The body of a two-finger gripper. It carries both fingers and the upper end of the worm that drives them.

- Datum: the top face of the round gripper base, and the gripper's axis. Fingers lie at ±x.
- Base: 75 mm across, with a centred dish 40 mm wide and 3 mm deep. It holds the worm's lower bearing and can take screws from below.
- Worm: 19.2 mm across, on the axis. Upper bearing 22 × 7 mm, from 42 to 49 mm up, fitted from above.
- Cranks: 12 mm thick, 14 mm hubs, on 4 mm pins at x = ±30.6, 19.5 mm up. They reach inward to the worm.
- Inner links: forks 29.4 mm wide inside, on 4 mm pins at x = ±12.7, 26 mm up.
- Peak loads: 1.5 kN along each inner link, and 1.2 kN of worm thrust upward.
- The space round the gears must be closable, to keep grease in.
- 1,000 a year.

The cranks work inside and the inner links outside, so the palm is two cheeks with a bridge on top. It is 29 mm thick with a 12.4 mm slot, which leaves 0.2 mm on each side of cranks and inner links, and cheeks of 8.3 mm.

I mill it from 6061 bar in one piece, because the four pivots and the bearing seat must stay true to each other. Half of 1.5 kN on 7 mm of a 4 mm pin is about 27 MPa on average. The pin overhangs, so the pressure peaks near 160 MPa at the cheek's face, still under the alloy's yield.

A pilot 2.5 mm long and 39.98 mm across stands in the base's dish and lines up the worm's two bearings. A 20 mm bore clears the worm. The bridge is 8.5 mm thick and holds the bearing seat, open at the top. Four M2.5 threads there take a plate that holds the bearing against the thrust, about 300 N each.

Four M3 threads underneath fix the palm to its base. Four 3 mm cross holes take pins for the closing blocks.

The model, in build123d:

```python
"""Palm. The datum, the top face of the gripper base, lies at z = 39 (GRIPPER_H)."""

from collections import namedtuple
from math import acos, atan2, cos, hypot, radians, sin, tan
from build123d import *

EDGE = 0.3
BEARING_FIT = 0.005
SPIGOT_FIT = 0.01
PIN_PRESS = 0.02
PITCH = {2: 0.4, 2.5: 0.45, 3: 0.5, 4: 0.7, 6: 1, 8: 0.75, 20: 1.5}  # M8 and M20 are fine threads
DRILL_POINT = 140
DOWEL_D = 3
GRIPPER_H = 39
GRIPPER_DISH = (20, 36)
PALM_NECK = 29
PALM_HALF = 14.5
PALM_TOP = 88
PALM_CROWN = 15
PALM_BRIDGE = 79.5
PALM_PAD_SCREWS = (21, 19)
PALM_SCREWS = (44, 21)
STOP_PIN = (26.4, 71.4)
COVER_PIN = (26.8, 43)
CRANK_PIVOT = (30.6, 58.5)
INNER_PIVOT = (12.7, 65)
HUB_R = 7
PIN_D = 4
BLADE = 12
SIDE_PLAY = 0.2
WORM_MODULE = 1
SECTOR_TEETH = 44
WORM_R = CRANK_PIVOT[0] - WORM_MODULE * SECTOR_TEETH / 2
Holes = namedtuple("Holes", "kind places d depth through counterbore countersink run_out", defaults=(True, None, None, 1))


def tapped(places, d, depth, through=False):
    return Holes("tapped", places, d, depth, through)


def reamed(places, d, depth, through=True, **more):
    return Holes("reamed", places, d, depth, through, **more)


def drilled_size(holes):
    """Diameter and full depth of the drill that starts a hole."""
    if holes.kind == "tapped":
        return holes.d - PITCH[holes.d], holes.depth + (0 if holes.through else 2.5 * PITCH[holes.d])
    if holes.kind == "reamed":
        return round(holes.d - 0.22, 1), holes.depth + (0 if holes.through else holes.run_out)
    return holes.d, holes.depth


def corners(spacing, z=0, down=False):
    return [Pos(a * spacing[0] / 2, b * spacing[1] / 2, z) * Rot(180 * down, 0, 0) for a, b in ((1, 1), (-1, 1), (-1, -1), (1, -1))]


def chamfered(profile):
    """The corners of a profile of (r, z); a third number chamfers that corner."""
    points = []
    for before, corner, after in zip(profile[-1:] + profile[:-1], profile, profile[1:] + profile[:1]):
        if len(corner) == 2:
            points.append(corner)
            continue
        for other in (before, after):
            share = corner[2] / hypot(other[0] - corner[0], other[1] - corner[1])
            points.append((corner[0] + share * (other[0] - corner[0]), corner[1] + share * (other[1] - corner[1])))
    return points


def half_section(profile):
    with BuildSketch(Plane.XZ, mode=Mode.PRIVATE) as section:
        with BuildLine():
            Polyline(chamfered(profile), close=True)
        make_face()
    return section.sketch


def drill(*groups):
    """Cuts groups of holes into the piece being built."""
    for holes in groups:
        r, (core, depth) = holes.d / 2, drilled_size(holes)
        mouth = [(r, 0)]
        if holes.counterbore:
            wide, deep = holes.counterbore
            mouth = [(wide / 2, 0), (wide / 2, -deep), (r, -deep)]
        if holes.countersink:
            mouth = [(holes.countersink / 2, 0), (r, r - holes.countersink / 2)]
        pilot = [(core / 2, -holes.depth), (core / 2, -depth)] if depth > holes.depth else []
        point = 0 if holes.through else core / 2 / tan(radians(DRILL_POINT / 2))
        with BuildPart(mode=Mode.PRIVATE) as tool:
            revolve(half_section([(0, 0), *mouth, (r, -holes.depth), *pilot, (0, -depth - point)]), Axis.Z)
        with Locations(*holes.places):
            add(tool.part, mode=Mode.SUBTRACT)


def wrapped(*circles):
    """The outline of a belt laid anticlockwise round circles ((x, y), radius)."""
    runs = []
    for (a, ra), (b, rb) in zip(circles, circles[1:] + circles[:1]):
        normal = atan2(b[1] - a[1], b[0] - a[0]) - acos((ra - rb) / hypot(b[0] - a[0], b[1] - a[1]))
        out = Vector(cos(normal), sin(normal))
        runs.append((Vector(a) + out * ra, Vector(b) + out * rb))
    with BuildSketch(mode=Mode.PRIVATE) as outline:
        with BuildLine():
            for (start, end), (following, _) in zip(runs, runs[1:] + runs[:1]):
                Line(start, end)
                TangentArc(end, following, tangent=end - start)
        make_face()
    return outline.sketch


TOP_BEARING = (4, 11, 7)
TOP_BEARING_Z = PALM_TOP - TOP_BEARING[2]
PALM_SEAT = TOP_BEARING[1] - BEARING_FIT


def pin_holes(points, d, half):
    return reamed([Pos(x, y, half) for x, y in points], d, 2 * half)


UPRIGHT = Rot(90, 0, 0)  # turns holes placed in (x, y) upright, into (x, z)


def both_sides(point):
    return [point, (-point[0], point[1])]


def palm_holes():
    pins = pin_holes(both_sides(CRANK_PIVOT) + both_sides(INNER_PIVOT), PIN_D - PIN_PRESS, PALM_HALF)
    covers = pin_holes(both_sides(STOP_PIN) + both_sides(COVER_PIN), DOWEL_D - PIN_PRESS, PALM_HALF)
    return [*[holes._replace(places=[UPRIGHT * p for p in holes.places]) for holes in (pins, covers)],
            tapped(corners(PALM_PAD_SCREWS, PALM_TOP), 2.5, 5), tapped(corners(PALM_SCREWS, GRIPPER_H, True), 3, 8)]


WORM_ROOM = WORM_R + WORM_MODULE + 0.4
PALM_PILOT_R, PALM_FOOT = GRIPPER_DISH[0] - SPIGOT_FIT, GRIPPER_DISH[1] + 0.5  # the pilot stands in the base's dish, and so lines up the worm's two bearings
PALM_BORE = [(0, PALM_FOOT), (WORM_ROOM, PALM_FOOT), (WORM_ROOM, TOP_BEARING_Z), (PALM_SEAT, TOP_BEARING_Z), (PALM_SEAT, PALM_TOP - EDGE), (PALM_SEAT + EDGE, PALM_TOP), (0, PALM_TOP)]


def palm_outline():
    right = [((PALM_NECK - 3, GRIPPER_H), 3), (CRANK_PIVOT, HUB_R), ((PALM_CROWN, PALM_TOP - 6), 6)]
    return wrapped(*right, *[((-x, z), r) for (x, z), r in right[::-1]])


with BuildPart() as palm:
    with BuildSketch(Plane.XZ):
        add(palm_outline())
    extrude(amount=PALM_HALF, both=True)
    split(bisect_by=Plane.XY.offset(GRIPPER_H), keep=Keep.TOP)
    with BuildSketch(Plane.XY.offset(GRIPPER_H)):
        Circle(PALM_PILOT_R)
        Rectangle(2 * PALM_NECK, 2 * PALM_HALF, mode=Mode.INTERSECT)
    extrude(amount=PALM_FOOT - GRIPPER_H)
    with Locations((0, 0, PALM_BRIDGE)):
        Box(100, BLADE + 2 * SIDE_PLAY, 50, align=(Align.CENTER, Align.CENTER, Align.MAX), mode=Mode.SUBTRACT)
    revolve(half_section(PALM_BORE), Axis.Z, mode=Mode.SUBTRACT)
    drill(*palm_holes())

result = palm.part
```
